- A spur gear on the rear end of a pinion shaft in a robot's wrist. It takes the drive for the bend axis.
- Datum: the front spacer on that shaft, 14 mm across; distances run back from it.
- Shaft: 9.98 mm under this gear, with a key 3 x 3 x 25, ending at 26.5 mm with an M4 thread.
- Mate: 50 teeth, module 1, 20°, shift +0.4, on a line 39 mm away. Its teeth lie from 12 to 22 mm. Ratio 50 : 28.
- On the mate's line sits another gear, 48 mm across, from 1 to 11 mm. When the wrist is pulled off forward, this part must slide past it.
- Torque: 11.7 Nm at peak, both ways, at up to 385 rpm in oil.
- It must come off for repair.
- Quantity: 450 a year.

What decides the teeth here is the way out. With 28 plain teeth the gear would be 30 mm across, and 15 + 24 mm just touches the other gear at 39 mm centres. A shift of -0.4 brings it to 29.2 mm, so it passes with 0.4 mm to spare, and it also balances the mate's +0.4.

- Material is 16MnCr5: turned, broached, hobbed, case-hardened and ground in the bore. The flanks are ground afterwards.
- The teeth start at 12 mm and run to the end at 27 mm, 5 mm past the mate's.
- In front of them a 22 mm hub reaches to the spacer and stays clear of the other gear.
- The bore is 27 mm long and takes the whole key, which bears 11.7 / 0.005 = 2.3 kN.
- The gear slides on cold with retaining compound. It ends 0.5 mm past the shaft, so a washer and end screw clamp it.

The part in CadQuery (millimetres):

```python
"""Bend side gear. z runs back along the shaft, and the spacer's face, the brief's datum, is at z = 116."""

import math
import cadquery as cq

SNUG = 0.01
EDGE = 0.5
BACKLASH = 0.025
BEND_SIDE_GEAR = (1, 28, -0.4)  # module, teeth, shift
THRUST_BEARING = (10, 22, 10)
GEAR_SPACER = (10, 14, 4)
PINION_KEY = (3, 3, 25, 1.8)  # DIN 6885 A: width, height, length, depth in the shaft


def polar(radius, angle):
    return radius * math.cos(angle), radius * math.sin(angle)


def keyway(key, bore, start, end):
    """The broached keyway in a hub; it lies toward +x."""
    width, height, _, depth = key
    reach = bore / 2 + height - depth + 0.3
    return cq.Workplane("XY", origin=(0, 0, start)).box(
        reach, width + SNUG, end - start, centered=(False, True, False)
    )


PRESSURE_ANGLE = math.radians(20)


def tip_diameter(gear):
    module, teeth, shift = gear
    return module * (teeth + 2 + 2 * shift)


def tooth_gap(gear, start, end):
    """The gap that a hob leaves between two levels, lying toward +x."""
    m, z, shift = gear
    pitch, round_off, sin, cos = m * z / 2, 0.25 * m, math.sin(PRESSURE_ANGLE), math.cos(PRESSURE_ANGLE)

    def half_width(depth):
        return math.pi * m / 4 + BACKLASH / 2 - (depth + shift * m) * sin / cos

    def generated(across, depth, slope):
        along = depth * slope
        roll = (along - across) / pitch
        return math.hypot(along, pitch - depth), math.atan2(along, pitch - depth) - roll

    def involute(angle):
        return math.tan(angle) - angle

    corner_depth = (1.25 - shift) * m - round_off
    corner = half_width(corner_depth) - round_off / cos
    flank = [
        generated(corner + round_off * math.sin(t), corner_depth + round_off * math.cos(t), math.tan(t))
        for t in (0.35, 0.8, 1.05)
    ]
    low, tip = max(flank[-1][0] + 0.15 * m, pitch * cos + 0.1 * m), tip_diameter(gear) / 2 + 0.08 * m
    for radius in [low + (tip - low) * k / 3 for k in range(4)]:
        angle = half_width(0) / pitch - involute(PRESSURE_ANGLE) + involute(math.acos(pitch * cos / radius))
        flank.append((radius, angle))
    side = [polar(radius, angle) for radius, angle in flank]
    points = [(u, -v) for u, v in side[::-1]] + [(pitch - (1.25 - shift) * m, 0)] + side
    return (
        cq.Workplane("XY", origin=(0, 0, start - 0.2))
        .moveTo(*points[0])
        .spline(points[1:], includeCurrent=True)
        .threePointArc((tip, 0), points[0])
        .close()
        .extrude(end - start + 0.4)
    )


GEAR_ROOM_END = -112
PINION_END = 143
PINION_SHANK = THRUST_BEARING[0]
SIDE_GEAR_AT, SIDE_HUB = GEAR_SPACER[2] - GEAR_ROOM_END, 22
TEETH_START = 128

bore, hub, tip = PINION_SHANK / 2, SIDE_HUB / 2, tip_diameter(BEND_SIDE_GEAR) / 2

# The turned blank, with every outer edge chamfered but those at the tips of the teeth
piece = (
    cq.Workplane("XZ")
    .polyline([
        (bore + EDGE, SIDE_GEAR_AT),
        (hub - EDGE, SIDE_GEAR_AT),
        (hub, SIDE_GEAR_AT + EDGE),
        (hub, TEETH_START),
        (tip, TEETH_START),
        (tip, PINION_END),
        (bore + EDGE, PINION_END),
        (bore, PINION_END - EDGE),
        (bore, SIDE_GEAR_AT + EDGE),
    ])
    .close()
    .revolve(360, (0, 0, 0), (0, 1, 0))
)

piece = piece.cut(keyway(PINION_KEY, PINION_SHANK, SIDE_GEAR_AT, PINION_END))

# A tooth points along +x
gap = tooth_gap(BEND_SIDE_GEAR, TEETH_START, PINION_END)
teeth = BEND_SIDE_GEAR[1]
for k in range(teeth):
    piece = piece.cut(gap.rotate((0, 0, 0), (0, 0, 1), 360 * (k + 0.5) / teeth))

result = piece
```
